The electrical cavity of a vacuum pump opens downward through a 116 mm hole in the aluminium base, and this cover closes it against the atmosphere. The base's underside, taken as datum, has a groove with a 3 mm O-ring between 121 and 129 mm diameter and six M5 threads on a 140 mm circle; electronics hang to within 5 mm above it, and below it a cooling plate 11 mm thick surrounds the cover with a 154 mm bore, beneath which nothing, screw heads included, may stand out. Outside air presses with 0.1 MPa, the inside sees nitrogen and at times chlorine at up to 80 °C, the cover comes off for service, and 600 are made a year.

Height is limited by the cooling plate: 6 mm of cover and 5 mm of M5 cap head make exactly its 11 mm.

That thickness is ample for the air pressure. Over the 116 mm opening the stress in the middle is about 1.24 × 0.1 × (58/6)² = 12 MPa, and the cover bends in by only about 0.05 mm, far short of the electronics.

The O-ring groove is in the base, so the cover is a plain disc with two flat faces. It is 152 mm across, 1 mm clear of the plate all round. The six 5.5 mm holes lie outside the seal, with 2.7 mm of land between, so no screw needs sealing.

It is turned from 6061-T6, which expands with the aluminium base, and drilled. Nickel plating protects it from chlorine.

CAD program (CadQuery, mm):

```python
"""Bottom cover, upright: its outer face is at z = 0, and the base's underside, the datum, at z = 6."""

import cadquery as cq

CLEAR = {3: 3.4, 4: 4.5, 5: 5.5, 6: 6.6, 8: 9, 10: 11}
EDGE = 0.5
LID_R = 76
LID_T = 6
LID_BOLTS = dict(m=5, r=70, n=6, start=30)

result = (
    cq.Workplane("XY")
    .circle(LID_R)
    .extrude(LID_T)
    .edges("%CIRCLE")
    .chamfer(EDGE)
    .copyWorkplane(cq.Workplane("XY"))
    .polarArray(LID_BOLTS["r"], LID_BOLTS["start"], 360, LID_BOLTS["n"])
    .circle(CLEAR[LID_BOLTS["m"]] / 2)
    .cutThruAll()
)
```
